A robot's head needs a mount that keeps three forward-looking cameras in line while it nods at up to 120°/s. The datum is the front edge of the head's 6 mm upright post, at the height of the nodding axis and on the head's centre line; the post itself stands 23 mm to the left, its front edge running from 30 to 110 mm up, with M3 threads in that edge at 40 and 100 mm up. Six millimetres ahead of it come the camera backs: a 72 g depth camera at 147 mm up with M3 threads 45 mm apart, and two 12 g colour cameras 32 mm either side at 122 mm up, each with M3 threads 5 mm up and left and 5 mm down and right of its centre. The head's shell takes two M3 screws from below, 11 mm either side and 3 mm ahead of the datum, at 6 mm up, where it leaves about 60 mm across; a 3 mm cable comes forward on the centre line at 112 mm up. 100 a year, indoors.

Three cameras keep their aim to each other best on one flat face, so this is a single plate milled from 6061.

The 6 mm between post and cameras is the plate's thickness. It is also enough for the shell's M3 screws, which thread into the bottom edge with 1.5 mm of metal on either side.

The outline follows what it carries. It is 86 mm wide at the colour cameras, 58 mm down the middle to take in the post's screws, and 34 mm at the chin, where the shell closes in.

A 30 × 88 mm window takes out the middle. It saves weight on a nodding head and reaches 118 mm up, so the cable passes through it. Its edge stays 5 mm short of the post, which therefore has solid plate against it. All the camera screws go in from behind through 3.4 mm holes.

CAD program (build123d, mm):

```python
"""Face plate. Lies on z = 0, which is its back; its y is the height."""

import math
from build123d import *

DEPTH_CAMERA_Z, COLOUR_CAMERA_X, COLOUR_CAMERA_Z = 147, 32, 122
PITCH = {3: 0.5, 4: 0.7, 5: 0.8, 6: 1, 8: 1.25}
CLEAR = {3: 3.4, 4: 4.5, 5: 5.5, 6: 6.6, 8: 9}
TILT_OUT = 20
HEAD_POST_T = 6
FACE_Y = -62
FACE_PLATE_T = 6
FACE_SCREWS = (40, 100)
Y = Vector(0, 1, 0)
Z = Vector(0, 0, 1)
CUT = Mode.SUBTRACT


def level(z=0):
    return Plane.XY.offset(z)


def outline(*corners):
    """A face through corners (u, v) or (u, v, radius)."""
    points, runs = [Vector(c[0], c[1]) for c in corners], []
    for k, corner in enumerate(corners):
        here = points[k]
        back, on = (points[k - 1] - here).normalized(), (points[(k + 1) % len(points)] - here).normalized()
        r, half = corner[2] if len(corner) > 2 else 0, math.radians(back.get_angle(on)) / 2
        leg = r / math.tan(half)
        runs.append((here + back * leg, here + (back + on).normalized() * (r / math.sin(half) - r), here + on * leg) if r > 0 else (here,))
    edges = []
    for run, following in zip(runs, runs[1:] + runs[:1]):
        if len(run) == 3:
            edges.append(Edge.make_three_point_arc(*run))
        if (following[0] - run[-1]).length > 1e-5:
            edges.append(Edge.make_line(run[-1], following[0]))
    face = Face(Wire(edges))
    return face if face.normal_at().Z > 0 else -face


def both_sides(*corners):
    """Corners of one half, and their mirror image across u = 0."""
    return [*corners, *[(-c[0], *c[1:]) for c in corners[::-1] if c[0]]]


def rods(spots, way, d, length, mode=Mode.ADD):
    """Cylinders that start at spots and run along way."""
    with Locations([Plane(Vector(spot), z_dir=way) for spot in spots]):
        Cylinder(d / 2, length, align=(Align.CENTER, Align.CENTER, Align.MIN), mode=mode)


def holes(spots, way, d, depth):
    rods(spots, way, d, depth, CUT)


def tapped(spots, way, m, depth):
    """Blind threads, with the tap drill's run-out under them."""
    holes(spots, way, m, depth)
    holes(spots, way, round(m - PITCH[m], 1), depth + 2 * PITCH[m])


def across(plane, face, amount, mode=Mode.ADD, both=False, taper=0):
    """Extrudes an outline from a plane."""
    with BuildSketch(plane) as sketch:
        add(face)
    extrude(sketch.sketch, amount, both=both, taper=taper, mode=mode)


def slot(u0, u1, v0, v1, r):
    return outline((u0, v0, r), (u1, v0, r), (u1, v1, r), (u0, v1, r))


def on_z(z, spots, x=0, y=0):
    return [Vector(x + u, y + v, z) for u, v in spots]


CHIN_FIXINGS = [(Vector(x, FACE_Y - FACE_PLATE_T / 2, 6), -Z) for x in (11, -11)]


def colour_camera_holes():
    return [(side * COLOUR_CAMERA_X + u, COLOUR_CAMERA_Z + u) for side in (1, -1) for u in (5, -5)]


chin = CHIN_FIXINGS[0][0].Z
with BuildPart() as plate:
    across(level(), outline(*both_sides((17, chin, 3), (29, 36, 10), (29, 102, 4), (43, 110, 4), (43, 138, 4), (30, 156, 4))), FACE_PLATE_T)
    across(level(), slot(-15, 15, 30, 118, 10), FACE_PLATE_T, CUT)
    spots = [(TILT_OUT + HEAD_POST_T / 2, z) for z in FACE_SCREWS] + [(x, DEPTH_CAMERA_Z) for x in (22.5, -22.5)] + colour_camera_holes()
    holes(on_z(0, spots), Z, CLEAR[3], FACE_PLATE_T)
    tapped([(at.X, chin, FACE_PLATE_T / 2) for at, _ in CHIN_FIXINGS], Y, 3, 6.5)

result = plate.part
```
